A blanket chest needs four feet, 80,000 a year in all. They keep its MDF base at least 10 mm above a floor that gets mopped, and must not mark it.

Each sits under a corner of the base, centred 59 mm from the end and 26 mm from the long edge, and shouldn't show beyond the base. The underside there has two pilot holes, 2.5 mm across and 12.5 deep, 48 mm apart along the chest and symmetrical about that centre. The kit's countersunk wood screws are 3.5 x 14 mm. Walls stand on the base above the foot.

Loaded chest and sitter together weigh 1400 N; on an uneven floor two feet may carry it all.

Water on the floor and 80,000 pieces a year point to injection-moulded polypropylene. The foot is 88 x 40 mm and 16 mm high, a shell that is open toward the base and closed at the sole. Its walls are 2.5 mm. With 700 N on one foot, about 600 mm² of wall carries 1.2 MPa.

A 14 mm screw can't reach through 16 mm of foot. So two wells, 10 mm wide, sink from the sole to a 2.5 mm seat that lies against the base. The screw keeps 11.5 mm for the board, and its head is well clear of the floor.

Walls and wells have 2 degrees of draft: the shell and its hollow narrow toward the sole, and the wells widen toward it, so two die halves release the foot without slides. The sole's rim is rounded by 2 mm, so that the foot slides over a rug without catching.

The model, in CadQuery:

```python
"""Foot. A shell, open toward the base, with two screw wells in its sole.

Drawn upside down: z = 0 lies against the base, and z points down to the sole. The origin is the foot's centre.
"""

import cadquery as cq

FOOT_L = 88
FOOT_H = 16
FOOT_W, FOOT_WALL, FOOT_PITCH, FOOT_WELL = 40, 2.5, 48, 10
DRAFT = 2
SCREW_D = 3.5
SCREW_HOLE = 3.8

wells = [(x * FOOT_PITCH / 2, 0) for x in (-1, 1)]

outline = cq.Sketch().rect(FOOT_L, FOOT_W).vertices().fillet(4)
foot = (
    cq.Workplane("XY")
    .placeSketch(outline)
    .extrude(FOOT_H, taper=DRAFT)
    .faces(">Z")
    .edges()
    .fillet(2)
)

# hollow
inside = (
    cq.Sketch()
    .rect(FOOT_L - 2 * FOOT_WALL, FOOT_W - 2 * FOOT_WALL)
    .vertices()
    .fillet(2)
)
hollow = cq.Workplane("XY").placeSketch(inside).extrude(FOOT_H - FOOT_WALL, taper=DRAFT)

# wells, flaring toward the sole
bosses = (
    cq.Workplane("XY")
    .pushPoints(wells)
    .circle(FOOT_WELL / 2 + FOOT_WALL)
    .extrude(FOOT_H - FOOT_WALL, taper=-DRAFT)
)
bores = (
    cq.Workplane("XY", origin=(0, 0, FOOT_WALL))
    .pushPoints(wells)
    .circle(FOOT_WELL / 2)
    .extrude(FOOT_H - FOOT_WALL, taper=-DRAFT)
)
foot = foot.cut(hollow).union(bosses).cut(bores)

# round the ceiling, the well floors and the boss ends, but not the rim
foot = (
    foot.faces("|Z and (not >Z)")
    .filter(lambda f: f.Center().z > 1 or abs(f.Center().x) > 1)
    .edges()
    .fillet(1)
)

# screw seats
result = (
    foot.copyWorkplane(cq.Workplane("XY", origin=(0, 0, FOOT_WALL)))
    .pushPoints(wells)
    .cskHole(SCREW_HOLE, 2 * SCREW_D, 90, depth=FOOT_WALL)
)
```
